Two of these carry the pinion shaft of a door closer, one in each side of its aluminium body: 200,000 a year. Measure depths inward from the body's boss face.

The body offers a 23 mm O-ring bore 2.15 mm deep, then an M22 x 1 thread to 7.4 mm, then a 21 mm H7 bore. The boss is 27 mm across. The shaft journal is 11.97 mm. It runs in a bought flanged bush, 14 mm outside, whose 6 mm barrel presses in from the inner end; the back of its 20 mm flange must sit 9.75 mm deep. A 12 x 2 mm O-ring seals the shaft, and a 20.5 x 1.5 mm one the body.

Outside, the closer's arm turns 3.1 mm above the boss face. On the other side a cap with a 30 mm bore has to snap under your edge. Radial load reaches 3.4 kN. The shaft must run true, whatever the thread does.

A thread centres poorly, so the shaft's position comes from a plain pilot, 20.98 mm in the 21 mm bore, at the inner end. The M22 x 1 thread only holds the housing in. Pilot, thread and bush seat are turned in one chucking from free-cutting steel bar, 11SMnPb30, then zinc plated.

The bush seat is 14 mm and 6.5 mm deep, half a millimetre more than the barrel, so the flange always seats first. A 15.4 mm groove holds the shaft O-ring with (15.4 - 11.97)/2 = 1.7 mm for its 2 mm cord, a light squeeze that keeps friction down. The body's O-ring sits in the relief between rim and thread.

The rim is 29.3 mm across, so it overhangs the 27 mm boss by just over 1 mm for the cap to catch. At 2.1 mm thick it clears the arm by 1 mm. Four 3 mm notches in it take a castle socket.

CAD program (CadQuery, mm):

```python
"""Bearing housing. From the rim inward: O-ring, thread, and a pilot that centres it in the cross bore."""

import cadquery as cq

RING_GROOVE = 2.15
RING_GAP = 1.15
HOUSING_M, HOUSING_SEAL_D, HOUSING_THREAD, HOUSING_RUN_IN, HOUSING_L = 22, 23, 5.9, 1.5, 9.75  # lengths from the rim
HOUSING_PILOT_D, HOUSING_RIM_D, HOUSING_RIM_T, HOUSING_LIP_D = 20.98, 29.3, 2.1, 12.2
CASTLES, CASTLE_W, CASTLE_R = 4, 3, 12.6  # notches in the rim for a castle socket
BUSH_OD = 14
BUSH_L = 7
BUSH_WALL = 1
SEAL_GROOVE_D, SEAL_GROOVE, SEAL_Z = 15.4, 2.65, -0.6


def barrel(d, z0, z1):
    return cq.Workplane("XY", origin=(0, 0, z0)).circle(d / 2).extrude(z1 - z0)


rim = barrel(HOUSING_RIM_D, 0, HOUSING_RIM_T).faces(">Z").edges().chamfer(0.5)
core = barrel(HOUSING_SEAL_D - 2 * RING_GAP, 0, -HOUSING_L)
thread = barrel(HOUSING_M, -RING_GROOVE, -HOUSING_THREAD).faces("<Z").edges().chamfer(0.5)
pilot = barrel(HOUSING_PILOT_D, -HOUSING_THREAD - HOUSING_RUN_IN, -HOUSING_L)

castles = (
    cq.Workplane("XY")
    .polarArray(CASTLE_R + CASTLE_W, 0, 360, CASTLES)
    .slot2D(2 * CASTLE_W, CASTLE_W)
    .extrude(HOUSING_RIM_T)
)

housing = (
    rim.union(core)
    .union(thread)
    .union(pilot)
    .faces("<Z")
    .edges()
    .chamfer(0.3)
    .cut(barrel(HOUSING_LIP_D, -HOUSING_L, HOUSING_RIM_T))
    .cut(barrel(BUSH_OD, -HOUSING_L, BUSH_L - 0.5 - HOUSING_L))
    .cut(barrel(SEAL_GROOVE_D, SEAL_Z - SEAL_GROOVE / 2, SEAL_Z + SEAL_GROOVE / 2))
    .faces("<Z")
    .edges(cq.selectors.RadiusNthSelector(0))
    .chamfer(BUSH_WALL)
    .cut(castles)
)

result = housing
```
